- One of three jaws, 120° apart, that close together in a 250 mm lathe chuck. This one runs in slot 1; 6,000 a year for each slot.
- Holds bar from 6 to 100 mm, and rings by bores from 90 to 225 mm.
- Heights from the chuck's rear face, radii from its axis.
- Slot: 27 wide, floor at 50, open from radius 40 to 125, front face at 80. Ribs 18 apart, from 62.015 to 71.985.
- Drive: a flat spiral below, top at 55.95, groove 5.5 deep, rib 4.8 wide, pitch 10, rib centre from radius 58.5 to 98.5, growing anticlockwise as seen from the chuck's front. With the jaw's outer end at 125, rib centres cross the slot at 66, 76, 86 and 96.
- Grip: 15.3 kN, up to height 114. Three teeth or more in mesh.
- Chips, coolant, forty clampings a shift. Slots and jaws must not be mixed up.

Grip at up to 114 and drive at about 53.5 tip the jaw with 15.3 kN × 60 mm = 920 N m. Its flanges take that on the slot's ribs, while its faces must resist wear. Hence a tough core under a hard case: 20MnCr5, drop forged near shape, then ground.

- **Guides:** 26.97 wide, with 10 mm grooves, so play is 0.03 both ways. The 17 mm waist clears the ribs.
- **Nose:** 30° bevels let three jaws close on 4 mm bar. It leans in by 0.04 over its height, which the grip takes out.
- **Steps:** outward-facing risers 35 and 70 behind the nose hold bores from 80 to 250. Relieved corners let work seat on the pads.
- **Teeth:** nine, 5 thick, the first 11 behind the nose, so they fall midway between the ribs. The hollow flank (R150) is flatter than any turn and the round one (R55) tighter, so they fit all along the spiral.
- **Mark:** one dot under the nose.

The part in CadQuery (millimetres):

```python
"""Jaw 1: x runs outward from the nose, z frontward from the tips of the teeth, which lie at height 51 in the chuck."""

import cadquery as cq
from math import pi, radians, sqrt, tan

BODY_D = 250
SLOT_W = 27
RIB_Z = 62
RIB_H = 10
FINE_PLAY = 0.03
MARK_D, MARK_H, MARK_STEP = 3, 0.5, 4.5  # one, two or three dots pair each jaw with its slot
JAW_MARK_X = 4.5
PITCH = 10
JAW_L, JAW_W, JAW_H, JAW_Z, WAIST_W = 105, SLOT_W - FINE_PLAY, 69, 51, 17
GUIDE_Z = RIB_Z - JAW_Z
NOSE_R = BODY_D / 2 - JAW_L  # heels flush with the rim; nose, steps and heel are curved about the axis here
NOSE_LEAN = 0.0006  # ground under load, the free noses lean in by as much as the grip tips them out
POINT, BEVEL = 2, 30  # the bevels meet this far ahead of the nose
STEP_L, STEP_H, STEP_EDGE, PAD_L, PAD_H = 35, 12.5, 1.5, 17, 2
SIDE_EDGES, RUN_OUT_R = (2, 2.5, 2.5), 3  # side chamfers from the top level down
NICK_D, NICK_W, NICK_Z, FOOT_W = 1.2, 2, 5, 2.5  # gripping grooves and foot reliefs, of rectangular section
SERRATIONS, SERRATION_PITCH = 6, 7.5
JAW_TEETH, FIRST_TOOTH, TOOTH_W, TOOTH_H = 9, 11, 5, 5.5
HOLLOW_R, ROUND_R = 150, 55  # tooth flanks, flatter and tighter than any turn of the spiral
TOOTH_Y = PITCH / (2 * pi)  # the line on which the spiral stands square to the slot
MARKS = {n: [(i - (n - 1) / 2) * MARK_STEP for i in range(n)] for n in (1, 2, 3)}


def turned(section):
    """A solid of revolution about z, from (radius, height) corners."""
    return cq.Workplane("XZ").polyline(section).close().revolve(360, (0, 0, 0), (0, 1, 0))


def drilled(d, depth):
    """The room of a blind hole along +z, with its 140 degree point."""
    return turned([(0, 0), (d / 2, 0), (d / 2, depth), (0, depth + d / 2 / tan(radians(70)))])


def first_tooth(number):
    """From the nose to the middle of the first tooth: a third of a pitch more on each jaw."""
    return FIRST_TOOTH + (number - 1) * PITCH / 3


def step_radius(along, reverse):
    """The radius of a place that lies so far from the jaw's tall end."""
    return NOSE_R + (JAW_L - along if reverse else along)


def side_chamfers(reverse):
    """For each level: its height, and y, first x and last x of the chamfer's line of centres."""
    for level, size in enumerate(SIDE_EDGES):
        y = JAW_W / 2 + RUN_OUT_R - size
        ends = (level * STEP_L + (RUN_OUT_R + 0.5 if level else -RUN_OUT_R), (level + 1) * STEP_L + RUN_OUT_R)
        yield JAW_H - level * STEP_H, y, *[sqrt(step_radius(e, reverse) ** 2 - y**2) - NOSE_R for e in ends]


def nick(along, depth, z, width=NICK_W):
    """A groove in an upright face, from its top down to z."""
    return [(along, z + width), (along + depth, z + width), (along + depth, z), (along, z)]


def jaw_side(reverse):
    """Side view from the tall end: serrated nose, then two grooved risers, each with a seating pad."""
    side = [(0, 0)]
    for i in range(0 if reverse else SERRATIONS, 0, -1):
        side += nick(0, NICK_D, JAW_H - i * SERRATION_PITCH)[::-1]
    side += [(0, JAW_H - STEP_EDGE), (STEP_EDGE, JAW_H)]
    for level in (1, 2):
        at, top, pad = level * STEP_L, side[-1][1], JAW_H - level * STEP_H
        side += [(at - STEP_EDGE, top), (at, top - STEP_EDGE), *nick(at, -NICK_D, pad + NICK_Z), *nick(at, -NICK_D, pad, FOOT_W)[:3],
                 (at + PAD_L, pad), (at + PAD_L + PAD_H, pad - PAD_H)]
    top = side[-1][1]
    return side + [(JAW_L - STEP_EDGE, top), (JAW_L, top - STEP_EDGE), (JAW_L, 0)]


def flank(x, r, y):
    """The point at y on a tooth flank of radius r that crosses the line TOOTH_Y at x."""
    return x - r + sqrt(r**2 - (y - TOOTH_Y) ** 2), y


number = 1
reverse = False

side = [(step_radius(along, reverse), z) for along, z in jaw_side(reverse)]
steps = turned([(r - NOSE_LEAN * z if r == NOSE_R else r, z) for r, z in side])
steps = steps.rotate((0, 0, 0), (0, 0, 1), 180).translate((-NOSE_R, 0, 0))
tooth = (
    cq.Workplane("XY")
    .moveTo(*flank(TOOTH_W / 2, ROUND_R, -JAW_W / 2))
    .threePointArc((TOOTH_W / 2, TOOTH_Y), flank(TOOTH_W / 2, ROUND_R, JAW_W / 2))
    .lineTo(*flank(-TOOTH_W / 2, HOLLOW_R, JAW_W / 2))
    .threePointArc((-TOOTH_W / 2, TOOTH_Y), flank(-TOOTH_W / 2, HOLLOW_R, -JAW_W / 2))
    .close()
    .extrude(TOOTH_H)
)
shoulder = JAW_W / 2 * tan(radians(BEVEL)) - POINT
jaw = (
    cq.Workplane("XY", origin=(0, 0, TOOTH_H))
    .polyline([(-POINT, 0), (shoulder, -JAW_W / 2), (JAW_L + 1, -JAW_W / 2), (JAW_L + 1, JAW_W / 2), (shoulder, JAW_W / 2)])
    .close()
    .extrude(JAW_H - TOOTH_H)
    .intersect(steps)
)
# Crescent teeth
for i in range(JAW_TEETH):
    jaw = jaw.union(tooth.translate((first_tooth(number) + i * PITCH, 0, 0)))
for y in MARKS[number]:
    jaw = jaw.cut(drilled(MARK_D, MARK_H).translate((JAW_MARK_X, y, TOOTH_H)))
# Guide grooves
jaw = jaw.cut(
    cq.Workplane("XY", origin=(JAW_L / 2, 0, GUIDE_Z))
    .rarray(1, JAW_W, 1, 2)
    .rect(JAW_L + 2 * POINT, JAW_W - WAIST_W)
    .extrude(RIB_H)
)
for z, y, start, end in side_chamfers(reverse):
    jaw = jaw.cut(
        cq.Workplane("XY", origin=(0, 0, z))
        .pushPoints([((start + end) / 2, y), ((start + end) / 2, -y)])
        .slot2D(abs(end - start) + 2 * RUN_OUT_R, 2 * RUN_OUT_R)
        .extrude(-0.9 * RUN_OUT_R, taper=45)
    )

result = jaw
```
